- Carries one end of a robot's suction head along hard floors at 1.1 m/s, and helps it over 10 mm sills.
- Datum: the underside of a 10 mm aluminium end plate, 8 mm above the floor, on the plate's middle plane, midway between two M3 threads that lie 36 mm apart fore and aft.
- The plate's front edge has a 30 degree ramp, which comes down to this underside 40 mm ahead of the datum. Its rear edge stands 38 mm behind the datum and has no ramp, only an 8 mm round at its foot.
- The roller's bristles end 12 mm inboard of the plate's middle plane. A belt guard may stand beyond the plate's outer face.
- Load: about 12 N, plus knocks from sills, from either direction when the machine is pushed by hand.
- Grit and damp; it wears and must be replaceable with a hex key.
- Needed: 400 a year.

This is a wear part, so I want a cheap slippery block with plenty to lose. Acetal slides on tile without marking it and saws cleanly from flat bar; a mould would gain little on so plain a shape.

The block is 8 mm high, 15 mm wide and 76 mm long at the top. Both ends are mitred at 30 degrees. The front one carries on from the plate's ramp, and the equal rear one serves when the machine is pushed backward. That leaves a sole of 48 mm.

Behind the plate's round, the rear mitre alone would miss a 10 mm sill by 2 mm with a new skid, and by 5.8 mm with one worn by 3.8 mm: the sill would strike the skid's rear tip and stop the head. A taller heel on the skid would call for a left and a right version. So I've asked the end plates' designer for a 30 degree ramp in place of the round on both plates, from the skid's rear tip to 16 mm above the floor. That takes them 13.9 mm further back, at the foot only, since the drive wheel turns close behind. On a worn skid the ramp still ends 12.2 mm up, which leaves room to round its top corner. The skid's rear mitre carries on from this ramp, as the front one does from its own.

It is flush with the plate outside and reaches 5 mm past it inboard, 2 mm short of the bristles. Two M3 button screws sit in 6.2 mm counterbores, 5.5 mm deep, with 2.5 mm of acetal above their heads to clamp. Their heads are 1.65 mm high, so about 3.8 mm can wear away before steel touches the floor.

The part in CadQuery (millimetres):

```python
"""Head skid. Carries the head on the floor and lifts it over thresholds.

z = 0 is the sole, 8 mm below the brief's datum; x points outward, and y runs fore and aft.
"""

import math
import cadquery as cq

CLEAR = {3: 3.4, 4: 4.5, 5: 5.5, 6: 6.6}  # ISO 273, medium
BRUSH_Z = 29
HEAD_SOLE = -21
RAMP = 30
SKID_L, SKID_W, SKID_H, SKID_SCREWS, SKID_SINK = 76, 15, BRUSH_Z + HEAD_SOLE, (-18, 18), 5.5  # 3.8 mm wear away before a screw head shows
END_T = 10

sole = SKID_L / 2 - SKID_H / math.tan(math.radians(RAMP))

skid = (
    cq.Workplane("YZ")
    .workplane(offset=END_T / 2 - SKID_W)
    .polyline([(sole, 0), (SKID_L / 2, SKID_H), (-SKID_L / 2, SKID_H), (-sole, 0)])
    .close()
    .extrude(SKID_W)
    .faces("<Z")
    .workplane(origin=(0, 0, 0))
    .pushPoints([(0, y) for y in SKID_SCREWS])
    .cboreHole(CLEAR[3], 6.2, SKID_SINK)
)

result = skid
```
